A wheel bearing sits on a steel pad that is held up in its middle and overhangs to the rear. In a jolt the wheel levers the bearing upward, and the pad's rear end must be tied down to the frame strut below. The tie sees 4 kN of pull.

Take the pad's centre as datum. The pad is 48 mm wide and ends 95 mm behind the centre. A bearing bolt with a 24 mm washer can slide back to 75 mm. Directly under the pad's end, the strut's upper face lies 24.1 mm below the pad's underside, and it climbs toward the rear at 54° to the horizontal. The strut is 38 mm wide, with its middle 7 mm further outboard than the pad's.

Mud and water get in. Ten a year, two per vehicle.

The washer reaches back to 87 mm and the pad ends at 95, so the tie has 8 mm to stand in. A thin flat does it: 3 mm thick, centred at 91 mm, which leaves 2.5 mm to the washer and 2.5 mm of pad behind it.

Its 30 mm width stays 4 mm inside both edges of the strut. In pull, 4,000 N over 3 x 30 mm is 44 MPa, so ordinary S355 flat bar is ample and welds to both neighbours.

At 91 mm the gap is 24.1 + 4 × tan 54° = 29.6 mm, which is the leg's height at its middle. The top is sawn square to meet the pad. The foot is mitred at 54° to lie on the strut, so the weld has no wedge to fill.

CAD program (build123d, mm):

```python
"""Tail leg. The origin is the middle of its foot, on the strut's upper face, 91 behind the pad's centre and 7 outboard of it; x runs to the rear, z up."""

from dataclasses import dataclass
from math import atan2, cos, degrees, dist, pi, radians, sin
from build123d import *

UNDER = (Align.CENTER, Align.CENTER, Align.MAX)


def polar(point, length, angle):
    return point[0] + length * cos(radians(angle)), point[1] + length * sin(radians(angle))


def heading(a, b):
    return degrees(atan2(b[1] - a[1], b[0] - a[0]))


def meet(a, angle_a, b, angle_b):
    """Where the line through a meets the line through b."""
    return polar(a, dist(a, b) * sin(radians(angle_b - heading(a, b))) / sin(radians(angle_b - angle_a)), angle_a)


@dataclass
class Sprocket:
    """Roller chain teeth, with a roller seat on +X."""
    teeth: int
    pitch: float
    roller: float

    def __post_init__(self):
        self.radius = self.pitch / 2 / sin(pi / self.teeth)
        self.tip = self.radius + 0.26 * self.pitch
        self.seat = self.roller / 2 + 0.1
        self.flank = 19 + 130 / self.teeth


RAIL = 38
BUMPER = 50
PLATE_6 = 6.35
PLATE_8 = 7.94
TAIL_X = 880
RAIL_TOP = 174
RAIL_Z = RAIL_TOP - RAIL / 2
BUMPER_X, BUMPER_Z = TAIL_X - BUMPER / 2, 267
STRUT_RISE = 54
STRUT_TOP = (BUMPER_X, BUMPER_Z - BUMPER / 2)
RAIL_END = meet((0, RAIL_Z), 0, STRUT_TOP, STRUT_RISE)
CHAIN_50 = dict(pitch=15.875, roller=10.16, inside=9.53, outside=19, plate=14.6)
JACK_TEETH, AXLE_TEETH = (Sprocket(n, CHAIN_50["pitch"], CHAIN_50["roller"]) for n in (12, 43))
WHEEL_LINKS = {"Middle chain": 72, "Rear chain": 72, "Transfer chain": 74, "Front chain": 70}  # all even, so that no chain needs a cranked link


def centres(piece):
    """The distance between the two shafts of a wheel chain."""
    free, step = WHEEL_LINKS[piece] - (JACK_TEETH.teeth + AXLE_TEETH.teeth) / 2, (AXLE_TEETH.teeth - JACK_TEETH.teeth) / 2 / pi
    return round(CHAIN_50["pitch"] / 4 * (free + (free ** 2 - 8 * step ** 2) ** 0.5), 1)


JACK_PAD, AXLE_PAD = (180, 42, PLATE_6), (190, 48, PLATE_8)
PAD_OUTWARD = 9
JACK_BOX = (50, 50, 3)
STUB_HEIGHTS = (38.5, 78.5)
PAD_LEG, PAD_LEG_AT = (3, 30), 91  # flat bar that ties the pad's end down, and its place behind the pad's centre
UCP205 = dict(bore=25, centre=36.5, length=140, bolts=105, width=38, foot=15, arch=70, arch_w=21, ring=34, ring_w=34, back=14.3, screw=14.5, grub=6, bolt=10, mouth=1.5)
UCP207 = dict(bore=35, centre=47.6, length=167, bolts=127, width=48, foot=18, arch=92, arch_w=28, ring=47, ring_w=43, back=17.5, screw=19, grub=8, bolt=12, mouth=2)
AXLE_Z, FRONT_Z = (RAIL_TOP + height + AXLE_PAD[2] + UCP207["centre"] for height in STUB_HEIGHTS)
JACK_Z = RAIL_TOP + JACK_BOX[1] + JACK_PAD[2] + UCP205["centre"]
JACK_FRONT_X, JACK_REAR_X = -centres("Transfer chain"), centres("Middle chain")
FRONT_X = round(JACK_FRONT_X - (centres("Front chain") ** 2 - (FRONT_Z - JACK_Z) ** 2) ** 0.5, 1)
REAR_X = JACK_REAR_X + centres("Rear chain")
FRONT, MIDDLE, REAR = (FRONT_X, FRONT_Z, -14), (0, AXLE_Z, -3), (REAR_X, AXLE_Z, 28)  # x, z, angle of the key
PAD_X = {FRONT: FRONT_X - PAD_OUTWARD, MIDDLE: 0, REAR: REAR_X + PAD_OUTWARD}
TAIL_LEG_FOOT = meet(polar(RAIL_END, RAIL / 2, STRUT_RISE + 90), STRUT_RISE, (PAD_X[REAR] + PAD_LEG_AT, 0), 90)  # the leg stands on the strut's upper face
TAIL_LEG_H = RAIL_TOP + STUB_HEIGHTS[0] - TAIL_LEG_FOOT[1]
height = TAIL_LEG_H
slope = STRUT_RISE

with BuildPart() as part:
    with Locations((0, 0, height)):
        Box(*PAD_LEG, 2 * height, align=UNDER)
    split(bisect_by=Plane.XY.rotated((0, -slope, 0)))

result = part.part
```
